- Holds a tongue plate in the fork of a power line fitting, and lets the plate swing.
- Diameter fixed at 16 mm by the coupling standard.
- Fork, measured from its middle: inner faces at 14 mm and outer faces at 29 mm each side. Holes are 17.5 mm, opened to 20 mm at the outer faces by a 90° countersink.
- Tongue: 16 to 26 mm thick, centred at worst, hole 17.5 to 18 mm.
- Load across the pin: 28 kN without yielding, 70 kN without breaking. A permanent bend is allowed at 70 kN.
- Fitted by hand from one side and secured at the far side by a 4 × 25 mm split pin (ISO 1234, wire 3.6 mm). It must keep about 5 mm of end play.
- Outdoors for 40 years; 50,000 needed yearly.

Bending on the 16 mm tongue governs. The lugs bear about 20.9 mm from the middle, so 28 kN gives 14,000 × 16.9 ≈ 237,000 N·mm, or 590 MPa in a 16 mm bar. At 70 kN the pin may bend but must not collapse. A yield of 940 MPa carries about 76 kN fully plastic, where 640 MPa would stop near 52. Hence 42CrMo4, hardened and tempered to class 10.9, then hot-dip galvanised.

Cold heading suits the shape and the volume. The domed head, 24 mm across and 8 mm high, takes about 13.5 mm of wire, less than one diameter. A 0.8 mm radius under it eases the corner and sits inside the countersunk hole.

The 4 mm cross hole lies 64.8 mm from the head: 58 mm of fork, 5 mm of play and half the split pin's wire. Another 6 mm of shank follows, with a 2 mm chamfer to find the holes.

The model, in FreeCAD:

```python
"""Cross pin."""

import math
import FreeCAD as App
import Part
from FreeCAD import Vector

FORK_GAP = 28
LUG_T = 14
EYE_BOSS = 1  # the eyes stand proud of the lugs' outer faces
PIN_D = 16
HEAD_D = 24
HEAD_H = 8
DOME_R = 20
HEAD_EDGE_R = 3.5
UNDER_HEAD_R = 0.8
END_PLAY = 5
CROSS_HOLE_D = 4  # for the ISO 1234 split pin
TIP_L = 6  # beyond the cross hole
TIP_CHAMFER = 2
SPLIT_D = 3.6
EYE_Y = FORK_GAP / 2 + LUG_T + EYE_BOSS
CROSS_HOLE_AT = END_PLAY + 2 * EYE_Y + SPLIT_D / 2  # from under the head
PIN_L = CROSS_HOLE_AT + TIP_L


def arc(centre, radius, start, end):
    """Arc in the XZ plane; angles in radians from +x towards +z."""
    points = [
        centre + Vector(radius * math.cos(a), 0, radius * math.sin(a))
        for a in (start, (start + end) / 2, end)
    ]
    return Part.Arc(*points).toShape()


def pin_profile():
    """Half section: the head stands on z = 0, the shank points down."""
    dome_centre = Vector(0, 0, HEAD_H - DOME_R)
    # the head's edge radius touches the dome and the head's side from inside
    edge_x = HEAD_D / 2 - HEAD_EDGE_R
    edge_angle = math.acos(edge_x / (DOME_R - HEAD_EDGE_R))
    edge_centre = dome_centre + Vector(edge_x, 0, (DOME_R - HEAD_EDGE_R) * math.sin(edge_angle))

    r = UNDER_HEAD_R
    outline = Part.makePolygon([
        Vector(0, 0, HEAD_H),
        Vector(0, 0, -PIN_L),
        Vector(PIN_D / 2 - TIP_CHAMFER, 0, -PIN_L),
        Vector(PIN_D / 2, 0, -PIN_L + TIP_CHAMFER),
        Vector(PIN_D / 2, 0, -r),
    ])
    edges = outline.Edges + [
        arc(Vector(PIN_D / 2 + r, 0, -r), r, math.pi, math.pi / 2),
        Part.makeLine(Vector(PIN_D / 2 + r, 0, 0), Vector(HEAD_D / 2 - r, 0, 0)),
        arc(Vector(HEAD_D / 2 - r, 0, r), r, -math.pi / 2, 0),
        Part.makeLine(Vector(HEAD_D / 2, 0, r), Vector(HEAD_D / 2, 0, edge_centre.z)),
        arc(edge_centre, HEAD_EDGE_R, 0, edge_angle),
        arc(dome_centre, DOME_R, edge_angle, math.pi / 2),
    ]
    return Part.Face(Part.Wire(edges))


pin = pin_profile().revolve(Vector(0, 0, 0), Vector(0, 0, 1), 360)
cross_hole = Part.makeCylinder(
    CROSS_HOLE_D / 2, 2 * PIN_D, Vector(-PIN_D, 0, -CROSS_HOLE_AT), Vector(1, 0, 0)
)

result = pin.cut(cross_hole)
Part.show(result)
```
